A floating pool robot sweeps leaves from the surface into a basket with a paddle rotor, split in two by the drive in the middle. This part is one half.

Datum: the rotor's axis; distances along it from the robot's mid-plane.

- Shaft: steel hexagon, 6 mm across flats, which must slide out for cleaning.
- Room along the axis: from 15 mm, where the drive's hub ends, to 107.5 mm, where a bearing begins.
- The basket's lip lies 34 mm below the axis, a flat roof 28 mm above it, the water about 2 mm below it.
- At 78 rpm the tips must outrun the robot's 10 m/min.
- Jam torque 0.25 N·m, possibly all on one half.
- Twigs, chlorine from a tablet close by, sun.
- 40,000 a year.

To outrun 10 m/min at 78 rpm the tips need a radius over 20.4 mm; the roof allows 28. A radius of 25 mm gives 12 m/min, 3 mm under the roof and 9 mm over the lip, where leaves pass. The length of 92 mm fills the room with 0.5 mm of play.

Polypropylene shrugs off chlorine and bends before it breaks when a twig jams. Sun turns the plain grade brittle, so it must be a black one, stabilised with about 2% of carbon black.

Six paddles run the full length. A 2 mm disc at mid-length ties them together and marks the mould's parting: each half of the tool pulls off endways, with no slides. For that the paddles thin from 2.4 mm at the disc to about 1.4 mm at the ends.

The hexagon bore is 6.2 mm across flats for 6 mm at the disc and widens outward, to 7.1 mm at the ends, so it slides off by hand. The price is some wobble: the rotor turns about 3.5° either way on the shaft, and its ends rock by about 0.6 mm, which the 3 mm under the roof allow. A hub 12.4 mm across surrounds it.

The part in FreeCAD (millimetres):

```python
"""Half rotor. z runs along its axis from the middle of the disc, which lies 61 mm from the robot's mid-plane."""

import FreeCAD as App
import Part
from FreeCAD import Vector
from math import cos, pi, radians, sin, sqrt, tan

THIN = 2
LEAST_DRAFT = 0.6
SLIP = 0.2
IMPELLER_D = 50
PADDLES = 6
ROTOR_FROM = 15
ROTOR_TO = 107
HEX = 6


def slope(angle):
    return tan(radians(angle))


def hexagon(flats, z):
    points = [Vector(flats / sqrt(3) * cos(k * pi / 3), flats / sqrt(3) * sin(k * pi / 3), z) for k in range(6)]
    return Part.makePolygon(points + points[:1])


def make_half_rotor():
    half, tip = (ROTOR_TO - ROTOR_FROM) / 2, IMPELLER_D / 2
    middle, across, axis = Vector(0, 0, 0), Vector(1, 0, 0), Vector(0, 0, 1)

    side = Part.makeCylinder(tip, THIN / 2)
    side = side.fuse(Part.makeCone(12.4 / 2, 12.4 / 2 - half * slope(LEAST_DRAFT), half))

    # The wedge narrows along y, so it is stood up along z
    inset = (half - 0.5) * slope(LEAST_DRAFT)
    paddle = Part.makeWedge(
        4, 0.5, -1.2, -1.2 + inset, 4 + inset,
        tip - 0.1, half, 1.2, 1.2 - inset, tip - 0.1 - inset,
    ).rotated(middle, across, 90)
    for k in range(PADDLES):
        side = side.fuse(paddle.rotated(middle, axis, k * 360 / PADDLES))
    side = side.removeSplitter()
    rotor = side.fuse(side.rotated(middle, across, 180)).removeSplitter()

    bore = Part.Face(hexagon(HEX + SLIP, -3)).extrude(Vector(0, 0, 6))
    flare = Part.makeLoft([
        hexagon(HEX + SLIP, 3),
        hexagon(HEX + SLIP + 2 * (half - 3) * slope(LEAST_DRAFT), half),
    ], True, True)
    for tool in (bore, flare, flare.rotated(middle, across, 180)):
        rotor = rotor.cut(tool)
    return rotor.removeSplitter()


result = make_half_rotor()
Part.show(result)
```
